- Carries water and all loads from the pan swivel to the tilt swivel of a fire monitor.
- Datum: centre of the lower joint, z up. The upper joint's centre is at y 42, z 182, and its face looks toward −y.
- Both swivels: 102 mm collar, six M6 on an 89 mm circle, and a seal flange 80 mm across standing 3 mm proud, to be sealed by an O-ring. The upper pattern is turned 16° about y.
- Waterway 50 mm, 1.2 MPa.
- Jet recoil of 900 N acts on a line through y −85, z 182, along x when level.
- A junction box mounts on the plane x −35 by two M5 screws at y 131, z 100 and 190.
- A 60 mm square drive hangs at y −24 to 36; its centreline passes through x −34, z 192 and leans 16° toward −x going down.
- Outdoors on trucks; 1,000 a year.

Water must leave upward and return toward −y, so the pipe bends back, loops over and meets the upper joint from behind. That also leaves the front free for the hanging drive. All bends have a 50 mm radius and lie in one plane, which becomes the parting plane of a gravity die casting in A356. A sand core forms the curved bore.

The pipe is 65 mm outside with a 7.5 mm wall. At the foot, 900 N × 182 mm = 164 N·m gives about 9 MPa. A 17 mm strut ties the upper flange to the lower bend.

The flanges are 102 mm across and 11 mm thick. Their backs fall away by 1° for draft, so each screw gets its own flat. Each joint face has an 80 mm recess, 3.1 mm deep, which centres on the seal flange, with the O-ring groove in its floor. Face, recess and holes are cut in one set-up. Two cast studs carry the box.

The model, in FreeCAD:

```python
"""Riser."""

import math
import FreeCAD as App
import Part
from FreeCAD import Vector

TILT_Z = 295  # from the mounting face of the cannon's base, 113 below this part's origin, to the tilt axis
LEAN = 16  # the tilt drive leans by this angle
BORE = 50  # 2 inch waterway
PIPE_D = 65
DRAFT, BLEND = 1.5, 2.5
ROOF_DRAFT = 1  # backs of the cast flanges
SEAT_D = 11.5  # flat under an M6 head
FACE_GROOVE_D, FACE_GROOVE_W, FACE_GROOVE_H = 67, 3.4, 1.9
COLLAR_D, COLLAR_PCD, COLLAR_SCREWS = 102, 89, 6
CLEAR = {3: 3.4, 4: 4.5, 5: 5.5, 6: 6.6, 8: 9}  # clearance holes
BASE_H = 38
NUT_Z = 60
SEAL_H = 18
SEAL_FLANGE_D, SEAL_PLAY = 80, 0.1  # the play lies between the seal flange and the floor of its recess
HOUSING_Z1 = 75
RISER_Z = BASE_H + HOUSING_Z1
RISER_T, RISER_R, RISER_FILLET, RISER_EDGE = 11, 50, 4, 1.5
RISER_JOINT_Y, RISER_LOOP_Y = 42, 66
RISER_H = TILT_Z - RISER_Z
RISER_BEND_Z = RISER_H - 3 * RISER_R
RISER_RECESS = NUT_Z + SEAL_H + SEAL_PLAY - HOUSING_Z1
STRUT_D, STRUT_Y = 17, 51
STUD_D, STUD_Y, STUD_Z, STUD_END, STUD_TAP = 15, 131, (100, 190), 8, 10
BOX_X = -35
X, Y, Z = Vector(1, 0, 0), Vector(0, 1, 0), Vector(0, 0, 1)
SLOPE, ROOF = math.tan(math.radians(DRAFT)), math.tan(math.radians(ROOF_DRAFT))


def polar(radius, angle):
    return Vector(radius * math.cos(math.radians(angle)), radius * math.sin(math.radians(angle)), 0)


def middle(edge):
    return edge.valueAt((edge.FirstParameter + edge.LastParameter) / 2)


def drilled(point, direction, d, depth):
    """A hole from the point, along the direction."""
    return Part.makeCylinder(d / 2, depth, point, direction)


def tapped(point, direction, d, pitch, depth):
    """A blind thread, and its core hole 1.5 pitches and a little further."""
    return [
        drilled(point, direction, d, depth),
        drilled(point, direction, round(d - pitch, 1), depth + 1.6 * pitch),
    ]


def roof(shape, height):
    """Cuts off what lies beyond a face that has draft to both sides of its ridge."""
    w = COLLAR_D
    low = height - w * ROOF
    outline = Part.makePolygon([
        Vector(-w, -w, -1), Vector(w, -w, -1), Vector(w, -w, low),
        Vector(0, -w, height), Vector(-w, -w, low), Vector(-w, -w, -1),
    ])
    return shape.common(Part.Face(outline).extrude(Y * (2 * w)))


def face_seat(face, pilot_d, pilot_h, groove_at=0):
    """The recess for a pilot, its lead-in, and the groove of the face O-ring."""
    recess = Part.makeCylinder(pilot_d / 2, pilot_h)
    lead_in = Part.makeCone(pilot_d / 2 + 0.4, pilot_d / 2 - 0.1, 0.5)
    at = Vector(0, 0, groove_at)
    groove = Part.makeCylinder(FACE_GROOVE_D / 2, FACE_GROOVE_H, at).cut(
        Part.makeCylinder(FACE_GROOVE_D / 2 - FACE_GROOVE_W, FACE_GROOVE_H, at))
    return [s.transformed(face.toMatrix()) for s in (recess, lead_in, groove)]


RISER_UPPER = App.Placement(Vector(0, RISER_JOINT_Y, RISER_H), App.Rotation(X, -90))
RISER_FACES = (App.Placement(), RISER_UPPER * App.Placement(Vector(), App.Rotation(Z, LEAN)))


def riser_pipe(d, ends=0):
    """The two bends and the straight between them; ends runs it on past both joint faces."""
    path = [(0, RISER_BEND_Z), (RISER_R, RISER_BEND_Z + RISER_R), (RISER_LOOP_Y, RISER_BEND_Z + RISER_R), (RISER_LOOP_Y, RISER_H)]
    a, b, c, e = (Vector(0, y, z) for y, z in path)
    k = RISER_R * math.sqrt(0.5)
    edges = [
        Part.Arc(a, Vector(0, RISER_R - k, RISER_BEND_Z + k), b).toShape(),
        Part.LineSegment(b, c).toShape(),
        Part.Arc(c, Vector(0, RISER_LOOP_Y + RISER_R, RISER_H - RISER_R), e).toShape(),
    ]
    start = a
    if ends:
        start = Vector(0, 0, -ends)
        end = Vector(0, RISER_JOINT_Y - ends, RISER_H)
        edges = [Part.LineSegment(start, a).toShape(), *edges, Part.LineSegment(e, end).toShape()]
    profile = Part.Wire([Part.Circle(start, Z, d / 2).toShape()])
    return Part.Wire(edges).makePipeShell([profile], True, False)


def riser_flange(length):
    """Its back falls away from the parting on both sides."""
    flange = Part.makeCylinder(COLLAR_D / 2, RISER_T + 0.05)
    flange = flange.makeFillet(RISER_EDGE, [e for e in flange.Edges if e.CenterOfMass.z > RISER_T])
    flange = roof(flange, RISER_T)
    flange = flange.fuse(Part.makeCylinder(PIPE_D / 2, length)).removeSplitter()
    back = [e for e in flange.Edges if isinstance(e.Curve, Part.Ellipse)]
    return flange.makeFillet(RISER_FILLET, [e for e in back if math.hypot(middle(e).x, middle(e).y) < PIPE_D / 2 + 1])


def collar_screws(face):
    """The seats of a joint's screws, each a flat in the flange's back."""
    normal = face.Rotation.multVec(Z)
    places = [face.multVec(polar(COLLAR_PCD / 2, 360 * k / COLLAR_SCREWS)) for k in range(COLLAR_SCREWS)]
    return [
        Part.makeCylinder(SEAT_D / 2, 1, p + normal * round(RISER_T - (abs(p.x) + SEAT_D / 2) * ROOF, 2), normal)
        for p in places
    ]


def riser_casting():
    """Solid, parted at x = 0."""
    parts = [
        riser_flange(RISER_BEND_Z),
        riser_flange(RISER_LOOP_Y - RISER_JOINT_Y).transformed(RISER_UPPER.toMatrix()),
        # ties the upper flange to the lower bend
        Part.makeCylinder(STRUT_D / 2, 2 * RISER_R - COLLAR_D / 2 + 1, Vector(0, STRUT_Y, RISER_BEND_Z + RISER_R)),
    ]
    for z in STUD_Z:  # carry the junction box
        for x in (BOX_X, STUD_END):
            parts.append(Part.makeCone(
                STUD_D / 2 + 0.5, STUD_D / 2 + 0.5 - abs(x) * SLOPE, abs(x),
                Vector(0, STUD_Y, z), Vector(math.copysign(1, x), 0, 0)))
    casting = riser_pipe(PIPE_D)
    for part in parts:
        casting = casting.fuse(part).removeSplitter()

    for z in STUD_Z:
        casting = casting.makeFillet(BLEND, [
            e for e in casting.Edges
            if isinstance(e.Curve, Part.BSplineCurve)
            and math.hypot(middle(e).y - STUD_Y, middle(e).z - z) < STUD_D / 2 + 1
        ])

    def on_strut(p):
        return (abs(math.hypot(p.x, p.y - STRUT_Y) - STRUT_D / 2) < 0.1
                and 0 < p.z - RISER_BEND_Z - RISER_R - PIPE_D / 4 < PIPE_D / 3)

    casting = casting.makeFillet(BLEND, [
        e for e in casting.Edges
        if not isinstance(e.Curve, (Part.Line, Part.LineSegment)) and on_strut(middle(e))
    ])
    return casting.cut([seat for face in RISER_FACES for seat in collar_screws(face)])


riser = riser_casting().cut(riser_pipe(BORE, ends=5))
for face in RISER_FACES:
    for tool in face_seat(face, SEAL_FLANGE_D, RISER_RECESS, RISER_RECESS):
        riser = riser.cut(tool)
    normal = face.Rotation.multVec(Z)
    riser = riser.cut([
        drilled(face.multVec(polar(COLLAR_PCD / 2, 360 * k / COLLAR_SCREWS)), normal, CLEAR[6], RISER_T)
        for k in range(COLLAR_SCREWS)
    ])
for z in STUD_Z:
    for tool in tapped(Vector(BOX_X, STUD_Y, z), X, 5, 0.8, STUD_TAP):
        riser = riser.cut(tool)

result = riser
Part.show(result)
```
